We need the piece that stands in a rear corner of a dryer's drip pan and holds the rear panel upright. There are two per machine, 300 a year.

Datum: the axis of the pan's screw hole, at the top of the pan floor. An M6 screw comes up through the floor and reaches 9 mm above it. The panel's flat inner face is 12.7 mm behind the axis. Two M5 screws come through the panel in line with the axis, 24 and 92 mm up, and reach 11 mm past that face. A kerb 3 mm thick and 8 mm high runs along the foot of the panel, on the inside. The pan's side wall is 19 mm outboard of the axis.

Pulling a plug out of the panel can put 100 N rearward on one post, 220 mm above the floor. Leaked deionised water may stand round the foot.

The post must reach from the pan screw to the panel, 12.7 mm away, so 25.4 mm square bar fits with no machining on its sides. I saw it 110 mm long, which leaves 18 mm above the upper panel screw. 6061 stands occasional water and takes threads well.

One notch is milled at the foot, 4 mm deep and 9 mm high, to clear the kerb by 1 mm each way. It shortens the foot behind the screw to 8.7 mm, and that sets the worst load: 100 × 220 / 8.7 = 2.5 kN in the M6, or 126 MPa on its 20 mm² core. A stainless screw carries that.

The foot is tapped M6 for 11 mm and the rear face M5 for 13 mm, deeper than the screws reach. The lower M5 hole passes over the end of the M6 hole with about 7 mm of metal between them.

The model, in CadQuery:

```python
"""Rear post."""

import cadquery as cq

GAUGE_11 = 3.04
PITCH = {5: 0.8, 6: 1}

PLINTH_H = 20
PAN_Z = PLINTH_H + GAUGE_11
KERB_H = 8
KERB_ROOM = 1
REAR_POST_W = 25.4
REAR_POST_SCREWS = (47, 115)


def tap(d, places, depth):
    """Blind tapped holes, drilled three pitches deeper than the thread."""
    thread = places.circle(d / 2).extrude(depth)
    drilled = places.circle(round(d - PITCH[d] + 0.01, 1) / 2).extrude(depth + 3 * PITCH[d])
    return thread.union(drilled)


post = cq.Workplane("XY").box(REAR_POST_W, REAR_POST_W, 110, centered=(True, True, False))
kerb = cq.Workplane("XY", origin=(0, REAR_POST_W / 2 - GAUGE_11 - KERB_ROOM, 0)).box(
    REAR_POST_W, GAUGE_11 + KERB_ROOM, KERB_H + KERB_ROOM, centered=(True, False, False)
)
foot = cq.Workplane("XY").pushPoints([(0, 0)])
back = cq.Workplane("XZ", origin=(0, REAR_POST_W / 2, 0)).pushPoints([(0, z - PAN_Z) for z in REAR_POST_SCREWS])

result = post.cut(kerb).cut(tap(6, foot, 11)).cut(tap(5, back, 13))
```
